This wall closes the right end of a tabletop gas grill's firebox, in heat, rain and fat, 15,000 a year. It sits inside a folded 1 mm body, 318 mm across and 139 mm high outside with 50 x 50 mm bevels below, whose 15 mm flanges lap its outer face and whose floor corners have notches, 3 mm along the floor and 8 mm up the bevel, that must be closed. From the middle of the floor's underside (rearwards, up) it takes M5 leg pivots at (±88, 10), up to 140 N each; M5 control-box screws at -102 and 42 across, 62 and 106 up; a 25 mm burner tube resting on axis (0, 71) and entering tilted 13 degrees; a 10 mm igniter collar at (-22.5, 71) with an M4 screw at (-37.5, 71); 10 x 1.5 mm ledge tabs centred at (±137, 123.25); and the lid on its top edge.

The wall has to locate many things and keep fat in, so it is one flat plate of 1 mm 304 stainless, pierced and blanked in a die, with a single fold. That fold is a 12 mm rim turned inwards at 139 mm, which seats the lid and stiffens the top edge.

The outline stays 1 mm clear of the body's inner face. At each floor corner a tab reaches out into the notch. Along the floor its seam is 0.2 mm, narrow enough to weld shut. On the bevel the tab's side is upright, so that the wall can drop in from above, and the gap widens from 0.2 mm at the plate's edge to 8 - 5.8 = 2.2 mm at the body's outer face. That groove must be filled with welding rod, or fat will drip out.

The burner hole is 26.2 mm. A 25 mm tube tilted 13 degrees needs 25 / cos 13° + tan 13° = 25.9 mm. The hole's centre is 0.6 mm high, so the tube lying in its bottom is on the axis.

The igniter's hole is 10.3 mm for its collar; with the 4.5 mm screw hole it fixes the electrode's direction. Ledge slots have 0.4 mm play, and M5 holes are 5.5 mm.

The model, in FreeCAD:

```python
"""Firebox end right."""

from math import radians, sqrt, tan

import FreeCAD as App
import Part
from FreeCAD import Vector

T = 1
RELIEF = 0.5  # straight metal that sets a bend free of its neighbours
SETBACK = 2 * T + RELIEF  # from a flange's outer face to the edge of its plate
LAP = 15  # spot-welded flanges
CORNER = 3  # free corners
HALF_D = 159
BOX_H = 139
BEVEL = 50
RIM = 12
SEAM, PLUG_FLOOR, PLUG_BEVEL = 0.2, 3, 8  # the ends' tabs that plug the floor's corners
LEDGE_T = 1.5
LEDGE_Z = 124
TAB_W, TAB_Y, TAB_PLAY = 10, 137, 0.4  # tabs that locate a ledge in its end
SCREW_HOLE = 5.5
LEG_Y = 88
LEG_Z = 10
BURNER_Z = 71
BURNER_D = 25
BURNER_HOLE = 26.2
SPARK_GAP = 4
SPARK_BEND = 6
SPARK_HOLE = 10.3
SPARK_Y = -BURNER_D / 2 - SPARK_GAP - SPARK_BEND
SPARK_PITCH = 15
CONTROL_Y = -30
CONTROL_PITCH, CONTROL_ROWS = 144, (35, -9)
KEEPER_HOLE = 4.5
LEG_PIVOTS = [(-LEG_Y, LEG_Z), (LEG_Y, LEG_Z)]
CONTROL_SCREWS = [(s * CONTROL_PITCH / 2, z) for s in (-1, 1) for z in CONTROL_ROWS]


def prism(points, direction):
    """The closed polygon through the points, extruded."""
    return Part.Face(Part.makePolygon(points + points[:1])).extrude(direction)


def sheet(outline, radius):
    """A flat sheet with rounded corners, its outer face at z = 0."""
    solid = prism([Vector(x, y, 0) for x, y in outline], Vector(0, 0, -T))
    corners = [e for e in solid.Edges if e.BoundBox.ZLength > T / 2]
    return solid.makeFillet(radius, corners)


def edge_at(solid, point):
    """The edge whose middle is nearest to the point."""
    return min(solid.Edges, key=lambda e: e.CenterOfMass.distanceToPoint(point))


def drills(points, diameter):
    """Cylinders that cut holes through the plate."""
    return [Part.makeCylinder(diameter / 2, 3 * T, Vector(x, y, -2 * T)) for x, y in points]


def flange():
    """The flange on the plate's top edge."""
    half = HALF_D - RIM - RELIEF
    profile = [(0, 0), (0, -RIM), (-T, -RIM), (-T, -T), (-SETBACK, -T), (-SETBACK, 0)]
    solid = prism([Vector(-half, BOX_H + y, z) for y, z in profile], Vector(2 * half, 0, 0))
    solid = solid.makeFillet(2 * T, [edge_at(solid, Vector(0, BOX_H, 0))])
    inner_bend = edge_at(solid, Vector(0, BOX_H - T, -T))
    corners = [edge_at(solid, Vector(x, BOX_H - T / 2, -RIM)) for x in (-half, half)]
    return solid.makeFillet(T, [inner_bend] + corners)


def floor_plug():
    """The tab that plugs the floor's corner."""
    corner = HALF_D - BEVEL
    floor = PLUG_FLOOR - SEAM
    bevel = (PLUG_BEVEL - 2 * T - SEAM) / sqrt(2)
    outline = [(corner - floor, 0), (corner, 0), (corner + bevel, bevel),
               (corner + bevel, LAP), (corner - floor, LAP)]
    return sheet(outline, T / 2)


def firebox_end():
    """What both ends share; z points out of the firebox."""
    side, top = HALF_D - 2 * T, BOX_H - SETBACK
    shift = 2 * T * tan(radians(22.5))
    right = [(HALF_D - BEVEL - shift, 2 * T), (side, BEVEL + shift), (side, top)]
    left = [(-x, y) for x, y in reversed(right)]
    plug = floor_plug()
    mirrored_plug = plug.mirror(Vector(0, 0, 0), Vector(1, 0, 0))
    end = sheet(left + right, CORNER).multiFuse([plug, mirrored_plug, flange()])
    slot_w, slot_h = TAB_W + TAB_PLAY, LEDGE_T + TAB_PLAY
    slot_y = LEDGE_Z - LEDGE_T / 2 - slot_h / 2
    slots = [Part.makeBox(slot_w, slot_h, 3 * T, Vector(x - slot_w / 2, slot_y, -2 * T))
             for x in (-TAB_Y, TAB_Y)]
    return end.cut(slots + drills(LEG_PIVOTS, SCREW_HOLE))


holes = (
    drills([(CONTROL_Y + y, BURNER_Z + z) for y, z in CONTROL_SCREWS], SCREW_HOLE)
    # the burner lies in it on the jet's axis
    + drills([(0, BURNER_Z + (BURNER_HOLE - BURNER_D) / 2)], BURNER_HOLE)
    + drills([(SPARK_Y, BURNER_Z)], SPARK_HOLE)
    + drills([(SPARK_Y - SPARK_PITCH, BURNER_Z)], KEEPER_HOLE)
)
result = firebox_end().cut(holes).removeSplitter()
Part.show(result)
```
